Under the magnets of a synchronous motor's rotor we need an iron core, 400 mm long, built up from identical plates. It grips a shaft ground to 75.06 and passes up to 900 N m to it. Eight rows of magnets, each spanning 40 degrees, are bonded round the outside on a diameter of 132. They send about 1.0 T into the air gap. The rotor turns in step with the field, so the flux in this core hardly changes. Speed is 1,500 rpm, with frequent starts and reversals, so needless inertia costs cycle time. Production is 1,500 rotors a year, and the fewer plates in each the better.

Because the flux is steady, thin electrical sheet would gain little here. I stamp 5 mm plates from DC01, a cheap low-carbon steel that carries flux well. Eighty make a core, where 0.5 mm sheet would take 800.

The outside is 132 and the bore 75.00, so the shaft's 0.06 of interference holds the core. On a solid ring that would carry about 20 kN m at a friction of 0.1. The holes reduce it, but the need is only 0.9.

Eight 16 mm holes on a 103 circle take out about 17 percent of the metal. Each lies under the middle of a pole, where the flux divides and the iron has least to carry. Between poles the full 28.5 depth remains, at about 0.9 T. The holes leave 6 mm of metal toward the bore and 6.5 toward the magnets.

The model, in CadQuery:

```python
"""Rotor lamination 264."""

import cadquery as cq

POLES = 8
ROTOR_SHEET = 5  # the rotor turns with the field, so its flux is steady and its plates may be thick
core_d = 132
core_seat = 75
core_holes = (16, 103)

rotor_264 = (
    cq.Workplane("XY")
    .circle(core_d / 2)
    .circle(core_seat / 2)
    .polarArray(core_holes[1] / 2, 0, 360, POLES)  # one under each pole, where the flux is least
    .circle(core_holes[0] / 2)
    .extrude(ROTOR_SHEET)
)

result = rotor_264
```
